This block carries one left-hand roll bearing in a jeweller's mill; two are used per mill, 3,000 a year. It sits in a 62 mm wide window with R5.5 corners in an iron upright. A land on the upright's inner side, in a recess 74 mm wide with R16 corners, must take the roll's outward thrust.

Heights are from the roll axis, depths outward from the land:
- roll's thrust washer at −3.5; a turning gear hub at 17.5
- bush 30 × 34 × 20, flush with the washer's side
- window sill 31 below the axis for the lower block; for the upper one, turned over, a screw's 24 mm foot 31 above
- recess's lower end 33 below the lower roll's axis; its upper end 34 above the upper roll's axis at the widest gap
- lifting spring, 14 mm outside, on the screw's axis at 6.5, seated 20 from the roll axis toward the other block
- the other roll's axis 60 to 65 away

Load is 43 kN, vertical. The upper block slides 5 mm; the lower one is locked by an M8 set screw on its side.

One shape serves both positions, because the sill and the screw foot are each 31 mm from the axis. The other side is 27 mm high, which leaves 6 mm between facing blocks when the rolls touch.

The block is C45, milled from bar, with outline and bore cut in one set-up so that the bore stays square to the guides. It is 61.9 mm wide, 0.1 mm less than the window, and 6 mm chamfers clear the window's corner radii. A 72 mm wide, 3.5 mm thick flange catches the land; its 11 mm chamfers clear the recess's corner radii.

The total thickness is 20.5 mm: enough for the 20 mm bush and 0.5 mm short of the gear hub. On the sill, 43 kN spreads over about 17 × 50 mm, or 51 MPa.

The spring's pocket, 15 mm wide and 7 mm deep, leaves 3 mm of steel above the 34 mm bush seat. The seat has a lead-in on the roll side.

The part in OpenSCAD (millimetres):

```openscad
// Flanged block. On the left; its flange stops the roll against the inside of the upright.
//
// z = 0 is the face toward the roll, 3.5 inward of the land, and Z points outward; x = 0 is the roll axis, and X points toward the other block.

$fn = 96;
eps = 0.01;

JOURNAL_LEFT = 89;
LEAD_IN = 1;
LEAD_IN_ANGLE = 60;
LEAD_IN_L = LEAD_IN / tan(LEAD_IN_ANGLE / 2);
WINDOW_W = 62;
WINDOW_R = 5.5;
GUIDE_X = 71.5;
GUIDE_W = 74;
BLOCK_IN = 68;
BUSH_D = 34;
BLOCK_W = WINDOW_W - 0.1;
BLOCK_SHORT = 27;
BLOCK_CORNER = WINDOW_R + 0.5;  // the chamfers clear the window's corners
FLANGED_T = JOURNAL_LEFT - 0.5 - BLOCK_IN;
FLANGE_W = GUIDE_W - 2;
FLANGE_T = GUIDE_X - BLOCK_IN;
POCKET_D = 15;
POCKET_DEPTH = 7;
BACKLASH = 0.05;
SCREW_GEAR = [1, 104, 0, BACKLASH];
CENTRE_PINION = [1, 52, 0, BACKLASH];
SCREW_X = SCREW_GEAR[0] * (SCREW_GEAR[1] + CENTRE_PINION[1]) / 2;

// A bore up from z = 0, with its lead-in.
module bush_seat(d, length) {
    rotate_extrude()
        polygon([
            [0, -eps],
            [d / 2 + LEAD_IN, -eps],
            [d / 2 + LEAD_IN, 0],
            [d / 2, LEAD_IN_L],
            [d / 2, length + eps],
            [0, length + eps]
        ]);
}

module block_plate(thickness, width = BLOCK_W) {
    corner = BLOCK_CORNER + (width - BLOCK_W) / 2;
    linear_extrude(thickness)
        polygon([
            [BLOCK_SHORT, -width / 2],
            [BLOCK_SHORT, width / 2],
            [-WINDOW_W / 2 + corner, width / 2],
            [-WINDOW_W / 2, width / 2 - corner],
            [-WINDOW_W / 2, -width / 2 + corner],
            [-WINDOW_W / 2 + corner, -width / 2]
        ]);
}

module pocket() {
    translate([BLOCK_SHORT - POCKET_DEPTH, 0, SCREW_X - BLOCK_IN])
        rotate([0, 90, 0])
            cylinder(d = POCKET_D, h = POCKET_DEPTH + eps);
}

thickness = FLANGED_T;
flanged = true;

difference() {
    union() {
        block_plate(thickness);
        if (flanged)
            block_plate(FLANGE_T, FLANGE_W);
    }
    bush_seat(BUSH_D, thickness);
    pocket();
}
```
